- Moves 96 pistons together in a pipetting head. At the bottom of its travel it also pushes the bolts that strip off the tips.
- Datum: the flat underside of the drive plate, 150 × 82 mm, to which it is fixed; positions are from the centre.
- Pistons: 6 mm in diameter, heads 8 mm wide and 2 mm thick, in 12 × 8 at 9 mm pitch. They must find their own bores.
- Two bush flanges, 16 mm wide, stand 2 mm down from the drive plate at (±64, 0). Pillars of 10 mm run down through them.
- The drive plate has four 4.5 mm holes for M4 screws, at (±58, ±17).
- Ejector bolts: 10 mm heads at (±62, ±30), 7 mm below the datum at zero. A descent of 6 mm must push them 5 mm.
- The descent ends on a flat plate 12 mm below the datum. Screw heads on it start 43 mm to either side of the long centreline.
- Stripping takes 520 N, 130 N a bolt.
- 150 a year.

Ninety-six pistons held rigidly would need 96 perfectly matching bores, so this plate only traps their heads.

A pocket 2.15 mm deep takes the 2 mm heads, and the drive plate closes it from above. The pistons have 0.15 mm of play in height, and 0.15 mm all round in their 6.3 mm holes. The pocket is shared, 109 × 73 mm, because heads 1 mm apart would leave walls under 1 mm between separate seats. Below it 3.85 mm of floor lifts the pistons.

The thickness is 6 mm. That leaves 1 mm above the ejector bolts at zero, so a 6 mm descent pushes them by 5 mm. The bolts meet the plate outside the pocket, where full metal passes their 130 N straight to the drive plate.

Holes of 16.5 mm clear the bush flanges. At 82 mm wide, the plate comes down between the screw heads. Four M4 threads hold it to the drive plate.

I mill it from 6061-T6 for the pocket and the close holes, and anodise it.

CAD program (FreeCAD, mm):

```python
"""Piston plate. The pistons' heads float in its pocket; its corners push the ejector bolts.

z = 0 is this plate's underside; the datum, the drive plate's underside, is at z = 6.
"""

import FreeCAD as App
import Part
from FreeCAD import Vector

WELL_PITCH = 9
PISTON_PLATE = 6
PISTON_FLOAT = 0.15


def grid(du, dv, nu=2, nv=2):
    return [(du * (i - (nu - 1) / 2), dv * (j - (nv - 1) / 2)) for i in range(nu if du else 1) for j in range(nv if dv else 1)]


WELLS = grid(WELL_PITCH, WELL_PITCH, nu=12, nv=8)
PILLARS = grid(128, 0)
PISTON_SCREWS = grid(116, 34)


def rounded_box(length, width, height, radius, z=0):
    """Box centred on the z axis, standing on level z, with its upright edges rounded."""
    box = Part.makeBox(length, width, height, Vector(-length / 2, -width / 2, z))
    upright = [e for e in box.Edges if e.BoundBox.ZLength > height / 2]
    return box.makeFillet(radius, upright)


def holes(spots, d, depth):
    return [Part.makeCylinder(d / 2, depth, Vector(x, y, PISTON_PLATE - depth)) for x, y in spots]


p = rounded_box(150, 82, PISTON_PLATE, 5)
pocket_depth = 2 + PISTON_FLOAT
p = p.cut(rounded_box(109, 73, pocket_depth, 4.5, PISTON_PLATE - pocket_depth))
p = p.cut(
    holes(PILLARS, 16.5, PISTON_PLATE)
    + holes(PISTON_SCREWS, 4, PISTON_PLATE)
    + holes(WELLS, 6.3, PISTON_PLATE)
)

result = p
Part.show(result)
```
